- Carries a cart's batteries, and pulls out sideways for service.
- Datum: its front end, where a front plate is welded on; heights from its underside.
- Eight lead-acid blocks of 30 kg, each 322 (across the tray) x 178 x 226 high. They stand in two groups of four, from 138 to 1,652 behind the front. The space ahead of them is for plug and leads.
- Hold-down: M10 rods through the floor, 372 to each side of the groups' middles, which lie at 500 and 1,290.
- Two telescopic slides, 80 high, 340 apart, centred 75 up. Each has M8 threads at 70, 440, 810, 1,180 and 1,550; their pitch can be 3 mm out from end to end. Button heads are 4.4 high.
- Liquid must not collect. 120 a year.

A long U folded from one sheet gives floor and both slide walls without a seam. I take S235, 4 mm. A 30 kg block bends its 178 mm of floor with 294 x 332 / 8 = 12 N m, or 26 MPa.

The slides fix the outside at 340, so the inside is 332 and each block has 5 mm at its ends. That just clears the 4.4 mm screw heads inside the walls. Walls of 120 cover the slides, which reach up to 115. The length is 1,685, a little past the last rods.

For the slides' pitch error, only the middle hole on each side is round, 9 mm. The other four are slots of 11 x 9 lying along the slide, so they give way lengthwise but still hold the height.

The floor has four 11 mm holes for the rods and a 30 mm drain under each group. Rims, drains and rear end are broken by 0.5 mm for the hands that reach in; the front end stays sharp for its weld.

The model, in OpenSCAD:

```openscad
// Battery tray. x = 0 is the cart's middle, and the tray's front end lies at x = -985; z = 0 is its underside.

$fn = 96;
eps = 0.01;

DECK_W = 2000;
LIP = 5;  // the deck's overhang
EDGE_BREAK = 0.5;
WALL_T = 10;  // end plates and side bands
IN_X = DECK_W / 2 - LIP - WALL_T;
TRAY_Z = 65;
TRAY_W = 340;
TRAY_H = 120;
TRAY_END = 700;
TRAY_T = 4;
TRAY_R = 5;
BEND_R = TRAY_R + TRAY_T;  // outside of the fold
SLIDE_L = 1600;
SLIDE_X = -975;
SLIDE_Z = 140;
SLIDE_PITCH = 370;
SLIDE_SCREWS = [for (k = [-2:2]) SLIDE_L / 2 + k * SLIDE_PITCH];  // from its front end
SLIDE_SLOT = 11;  // the middle screw places a slide; the other four stand in slots of this length
BATTERY_X = -90;  // one row, in two groups of four
GROUP_PITCH = 790;
GROUP_XS = [BATTERY_X - GROUP_PITCH / 2, BATTERY_X + GROUP_PITCH / 2];
CLAMP_BOLT_X = 372;
DRAIN_D = 30;
CLEAR_8 = 9;  // ISO 273
CLEAR_10 = 11;


// Extrudes a YZ section along x.
module along_x(x, length) {
    translate([x, 0, 0]) rotate([90, 0, 90]) linear_extrude(length) children();
}

// A filled U about the centres of the folds; r is its distance from them.
module trough_fill(r, rise) {
    hull()
        for (s = [-1, 1])
            translate([s * (TRAY_W / 2 - BEND_R), BEND_R]) {
                circle(r);
                translate([-r, 0]) square([2 * r, rise]);
            }
}

// The floor and its folds, with the rear edges broken.
module folded_floor() {
    rise = 10;
    difference() {
        hull() {
            along_x(-IN_X, IN_X + TRAY_END - EDGE_BREAK) trough_fill(BEND_R, rise);
            along_x(TRAY_END - eps, eps) trough_fill(BEND_R - EDGE_BREAK, rise);
        }
        along_x(-IN_X - 1, IN_X + TRAY_END + 2) trough_fill(TRAY_R, rise + 1);
        hull() {
            along_x(TRAY_END - EDGE_BREAK, eps) trough_fill(TRAY_R, rise + 1);
            along_x(TRAY_END + eps, eps) trough_fill(TRAY_R + EDGE_BREAK + eps, rise + 1);
        }
    }
}

// One side above the fold, with its rims and rear edges broken.
module side_wall() {
    b = EDGE_BREAK;
    length = IN_X + TRAY_END;
    height = TRAY_H - BEND_R;
    translate([-IN_X, TRAY_W / 2 - TRAY_T, BEND_R])
        hull() {
            cube([length - b, TRAY_T, height - b]);
            translate([0, b, 0]) cube([length, TRAY_T - 2 * b, height - b]);
            translate([0, b, 0]) cube([length - b, TRAY_T - 2 * b, height]);
        }
}

// For one slide's screws. The slots lie along the slide, so they take up the scatter of its pitch and still hold its height.
module slide_holes(height) {
    middle = floor(len(SLIDE_SCREWS) / 2);
    for (k = [0:len(SLIDE_SCREWS) - 1])
        translate([SLIDE_X + SLIDE_SCREWS[k], height])
            if (k == middle)
                circle(d = CLEAR_8);
            else
                hull()
                    for (s = [-1, 1])
                        translate([s * (SLIDE_SLOT - CLEAR_8) / 2, 0]) circle(d = CLEAR_8);
}

CLAMP_BOLTS = [for (x = GROUP_XS, s = [-1, 1]) [x + s * CLAMP_BOLT_X, 0]];
DRAINS = [for (x = GROUP_XS) [x, 0]];

module drain() {
    translate([0, 0, -1]) cylinder(d = DRAIN_D, h = TRAY_T + 2);
    translate([0, 0, -eps])
        cylinder(r1 = DRAIN_D / 2 + EDGE_BREAK + eps, r2 = DRAIN_D / 2, h = EDGE_BREAK + eps);
}

module tray() {
    difference() {
        union() {
            folded_floor();  // its front end is welded
            for (side = [0, 1]) mirror([0, side, 0]) side_wall();
        }
        for (p = CLAMP_BOLTS)
            translate([p[0], p[1], -1]) cylinder(d = CLEAR_10, h = TRAY_T + 2);
        for (p = DRAINS)
            translate(p) drain();
        rotate([90, 0, 0])
            linear_extrude(TRAY_W + 2, center = true) slide_holes(SLIDE_Z - TRAY_Z);
    }
}

tray();
```
